This closes the left side of a tow tractor's cabinet, over chains and electrics. Rental drivers will kick it, and mechanics will take it off often. Hooks fixed inside carry its weight. 120 a year.

Heights are from the floor; "forward" is from the cabinet's rear face, "in" from its left face.

- Cover from 135 mm up to the console's edge at 1,011. The console stands 2 proud of the left and rear faces.
- A step's edge lies 6 outside the left face, and a rail 7 behind the rear face, both below 282 up. The hooks can move 5 out and 5 back in their slots.
- The front shell's edge slopes from 400 forward at 135 up to 339 forward at 1,011. Between 430 and 914 up it is folded inward, and the fold reaches 5 further back.
- The frame's side faces lie 2 in.
- At the rear, a sheet over the frame lies 2 forward. Cover its edge, 5 in.
- M5 threads: one in the frame's side, 309 forward, 966 up; two in its rear, 17 in, 512 and 912 up.
- Screw heads, 9.5 across, stand on the rear sheet 34 in, at 462 and 962 up.

The frame leaves 2 mm at the side, and the sheet over it 2 mm at the rear, so the panel is 2 mm sheet and ends flush with both faces. DC01 folds well, and a dent can be beaten out and painted over.

One fold does the rest. A flange turns round the rear corner, 28 mm deep from the side face. It covers the rear sheet's edge, stiffens the panel over its full height, and stops 1.25 mm short of the neighbouring screw heads. Two 5.5 mm holes in it meet the rear threads.

The front edge is cut straight on the shell's slope, 0.5 mm behind the shell's fold, so the depth falls from 394 mm at the foot to 333 at the top. Below and above the fold the gap is 5.5 mm, too narrow for a finger. The upper edge also stays 0.5 mm under the console. One more 5.5 mm hole, near the upper front corner, takes the screw into the frame's side. With three screws out, the panel is drawn 5 mm out and 5 mm back, past the console's edge, and then lifts off, hooks and all.

CAD program (build123d, mm):

```python
"""Left panel."""

from functools import cache
from math import cos, radians, tan
from build123d import *

SIDES = (1, -1)  # left, right
LEFT = (1, 0, 0)
BACK = (0, 1, 0)
CLEAR = {3: 3.4, 4: 4.5, 5: 5.5, 6: 6.6, 8: 9, 10: 11, 12: 13.5}
PLATE = 5
SKIN, SKIN_R = 2, 2
CAB_X, CAB_Y0, CAB_Y1, CAB_Z0, CAB_Z1 = 280, 55, 510, 135, 1011
LEAN = 4
SEAM = 60
FLANGE = 28
LOCK_BACK, LOCK_S = 88, 839  # side panel fastener, behind and up the leaning front
DRIVE_PLATE_Z = 408
DRIVE_PLATE_T = 10
TOWER_Z0, TOWER_Z1 = DRIVE_PLATE_Z + DRIVE_PLATE_T, CAB_Z1 - PLATE
FLANGE_SCREWS = (263, 200)
CONSOLE_GAP = 0.5


def front_y(z):
    """The cabinet's leaning front."""
    return CAB_Y0 + (z - CAB_Z0) * tan(radians(LEAN))


LEANING = Pos(0, CAB_Y0, CAB_Z0) * Rot(-LEAN, 0, 0)  # the front shell's frame: z runs up its face, y into the cabinet
LOCK_AT = (LEANING * Pos(0, LOCK_BACK, LOCK_S)).position
TOWER_MID = (TOWER_Z0 + TOWER_Z1) / 2


def outline(points):
    """A polygon; a third number rounds that corner."""
    with BuildSketch() as sketch:
        Polygon(*[p[:2] for p in points], align=None)
        for x, y, *r in points:
            if r and r[0]:
                fillet(sketch.vertices().sort_by_distance((x, y, 0))[0], r[0])
    return sketch.sketch


def folded(line, t, radii):
    """Section of a sheet of thickness t along its middle line, with an inside radius for each bend."""
    ways = [(Vector(*b) - Vector(*a)).normalized() for a, b in zip(line, line[1:])]
    faces = []
    for side in SIDES:
        face = []
        for k, point in enumerate(line):
            a, b = ways[max(k - 1, 0)], ways[min(k, len(ways) - 1)]
            out = Vector(-a.Y - b.Y, a.X + b.X) / (1 + a.dot(b)) * (side * t / 2)
            r = radii[k - 1] + t * (a.cross(b).Z * side < 0) if 0 < k < len(ways) else 0
            face.append((point[0] + out.X, point[1] + out.Y, r))
        faces.append(face)
    return outline(faces[0] + faces[1][::-1])


def facing(x, y, z, way):
    """A place whose z axis points that way."""
    return Location(Plane((x, y, z), z_dir=way))


def holes(d, places, depth=1500):
    with Locations(*places):
        Hole(d / 2, depth)


@cache
def make_left_panel():
    """Its outer face lies on x = 0. y runs rearward, with the cabinet's rear face at 510; z is the height from the floor."""
    seam = (SEAM + 0.5) / cos(radians(LEAN))
    back = CAB_Y1 - SKIN / 2
    with BuildPart() as part:
        extrude(Plane.XY.offset(CAB_Z0) * folded([(-SKIN / 2, 0), (-SKIN / 2, back), (-FLANGE, back)], SKIN, [SKIN_R]), amount=CAB_Z1 - CONSOLE_GAP - CAB_Z0)
        extrude(Plane.YZ * outline([(-1, 0), (front_y(0) + seam, 0), (front_y(CAB_Z1) + seam, CAB_Z1), (-1, CAB_Z1)]), amount=-SKIN, mode=Mode.SUBTRACT)
        holes(CLEAR[5], [facing(0, LOCK_AT.Y, LOCK_AT.Z, LEFT)])
        holes(CLEAR[5], [facing(FLANGE_SCREWS[0] - CAB_X, CAB_Y1, TOWER_MID + s * FLANGE_SCREWS[1], BACK) for s in SIDES])
    return part.part


result = make_left_panel()
```
